On a camera carriage, four kinds of bracket stand off a flat chassis plate, or off a stay screwed under it, on M6 screws, and one spacer should serve them all, 960 a year. The tightest case hangs a keeper below the chassis: the track beam's underside is 40 below the chassis, the keeper's pads are 5 thick and must run 0.5 under the beam, and a 1 mm shim ring lies in the same stack; the loosest bears on a motor plate through a slot 6.6 wide, where the screw may clamp with 8 kN.

The keeper fixes the length: 40 + 5 + 0.5 − 1 = 44.5. The other brackets can live with that height, so one length serves all four kinds and is turned and drilled from 6061 bar in one batch.

The slot decides the diameter. At 18, with edges chamfered 0.5, the post keeps a land of 5.2 on each side of a 6.6 slot. That is about 117 mm² of contact, so 8 kN presses with 68 MPa, well below the alloy's yield of about 275 MPa. On a plain hole the pressure falls to about 41 MPa.

The bore is 6.6, a clearance for M6. With no thread in the post, the screw clamps the whole stack, and the faces keep the bracket square.

The part in build123d (millimetres):

```python
"""Post."""

from build123d import *

CLEAR = {3: 3.4, 4: 4.5, 5: 5.5, 6: 6.6, 8: 9, 10: 11}
EDGE = 0.5  # lead-in on turned edges
Z_BEAM = 2210
Z_CHASSIS = 2250
PAD_T = 5
PAD_PLAY = 0.5
POST_SHIM = 1  # peeled to set the pads' play
POST_D, POST_H = 18, Z_CHASSIS - Z_BEAM + PAD_T + PAD_PLAY - POST_SHIM
UP = (0, 0, 1)
RIGHT = (1, 0, 0)
FAR = (0, 1, 0)
BELOW = (Align.CENTER, Align.CENTER, Align.MAX)
CUT = Mode.SUBTRACT


def at(point, way=UP, x_dir=None):
    """A place whose z points along way."""
    return Location(Plane(origin=point, z_dir=way, x_dir=x_dir or (FAR if way[0] else RIGHT)))


def on(z, points, way=UP):
    return [at((x, y, z), way) for x, y in points]


def drilled(places, d, depth):
    with Locations(*places):
        Cylinder(d / 2, depth, align=BELOW, mode=CUT)


def outline(points, radius=0, plane=Plane.XY):
    """A polygon with rounded corners."""
    turn = sum(a[0] * b[1] - a[1] * b[0] for a, b in zip(points, [*points[1:], points[0]]))
    with BuildSketch(plane) as sketch:
        Polygon(*(points if turn > 0 else points[::-1]), align=None)
        if radius:
            fillet(sketch.vertices(), radius)
    return sketch.sketch


def lathe(outer, bore=(), edge=EDGE):
    """Half section of a turned piece from its steps (diameter, from z, to z), outside corners chamfered."""
    points = [(d / 2, z) for d, *span in outer for z in span]
    points += [(d / 2, z) for d, *span in bore for z in span][::-1] or [(0, outer[-1][2]), (0, outer[0][1])]
    corners = []
    for k, point in enumerate(points):
        here = Vector(point)
        back, ahead = Vector(points[k - 1]) - here, Vector(points[(k + 1) % len(points)]) - here
        if edge and here.X and ahead.cross(back).Z > 0 and min(back.length, ahead.length) > 2 * edge:
            corners += [here + back.normalized() * edge, here + ahead.normalized() * edge]
        else:
            corners.append(here)
    return outline([(c.X, c.Y) for c in corners], plane=Plane.XZ)


with BuildPart() as post:
    revolve(lathe([(POST_D, 0, POST_H)]))
    drilled(on(POST_H, [(0, 0)]), CLEAR[6], POST_H)

result = post.part
```
